Wires run along the axis of a robot joint, inside a motor shaft that spins at 3750 rpm. This part shields them and also carries the slow output's angle back to a sensor behind the motor. Distances are from its root end.

- Root: pressed into an aluminium flange with a 14.95 mm hole, 25.5 mm deep. The joint may reach 80 °C.
- 50.5 to 53.5: a spinning grease seal, 15 mm bore.
- 53.8 to 117.5: the motor shaft, 20 mm bore.
- 121.2 to 125.2: a ball bearing, 15 mm bore.
- From 130.3: a sensor disc, 15 mm bore, held by two M2 set screws at 132.9.
- The wires need 12 mm clear inside a PTFE sleeve with a 0.3 mm wall.

Required: 600 a year.

Fixed seats of 15 mm outside and 12.6 mm needed inside leave little wall. I take a 13 mm bore and a 1 mm wall. The seal rubs at π × 0.015 × 62.5 = 2.9 m/s, so the surface must be smooth and at least 45 HRC hard. Drawn 42CrMo4 is softer than that. The part is therefore sawn from drawn tube, ground, nitrided to at least 550 HV and finish-ground, with no more than 0.03 mm a side coming off the hard skin.

One ground diameter, 14.99 mm, runs the whole length. Seal, bearing and disc all slide on from the far end, and no shoulder is in their way. The shaft's bore clears it by 2.5 mm all round.

In the flange it has 0.04 mm of press. Between 20 and 80 °C aluminium outgrows steel by about 11 × 10⁻⁶ × 15 × 60 = 0.01 mm, so 0.03 mm remains and the angle isn't lost. Both ends taper over 0.8 mm to lead in the press fit and spare the seal's lip. At 134.2 mm long, it ends just beyond the disc's set screws.

CAD program (CadQuery, mm):

```python
"""Guide tube 32. Each end is tapered for the seal's lip and the press fits."""

import cadquery as cq

SNUG = 0.01  # the ground tube's play in the bearing and the sensor disc that slide on it; tube and disc are made to H6/h5

# Sealed ball bearings: bore, outside, width
ball = (25, 37, 7)
tube_ball = (15, 21, 4)

PILOT, SEAL_STOP, SHAFT_SEAL_W = 1.9, 0.8, 4
CARRIER = 4
CARRIER_PILOT = 2
TUBE_WALL, LINER = 1, 0.3
READER_Z = 15
READER_T = 1
CODE_GAP = 1.3
CODE_HUB = 4.2
OUTPUT_CODE_Z = READER_Z + READER_T + CODE_GAP

# z runs from the housing's mouth inward
ring = 5
roller = (70, 100, 13)  # crossed roller bearing: bore, outside, width
disc = (80, 4)  # diameter, thickness
cup = (82, 42)  # diameter, length
stator = (94, 60, 20, 6, 6)  # outside, bore, stack, rear and front end winding
overhang = 0  # of the rotor's magnets, over the shaft's collar

roller_end = ring + roller[2]
cup_start = roller_end + disc[1]
gear_end = cup_start + cup[1]
front_ball = gear_end + PILOT + SEAL_STOP + SHAFT_SEAL_W + 0.3
rotor_stop = front_ball + ball[2] + 2
stack_start = rotor_stop - overhang
winding_end = stack_start + stator[2] + stator[3]
can_end = winding_end + 1 + CARRIER_PILOT
back = can_end + CARRIER
tube_end = back + OUTPUT_CODE_Z + CODE_HUB - LINER


def half_section(*corners):
    """The sketch that is revolved about Z, from corners (diameter, z)."""
    return cq.Workplane("XZ").polyline([(d / 2, z) for d, z in corners]).close()


tube_d = tube_ball[0]
d, bore, end = tube_d - SNUG, tube_d - 2 * TUBE_WALL, tube_end
tube = half_section(
    (bore, 0), (d - 0.6, 0), (d, 0.8), (d, end - 0.8), (d - 0.6, end), (bore, end)
).revolve(360, (0, 0, 0), (0, 1, 0))

result = tube
```
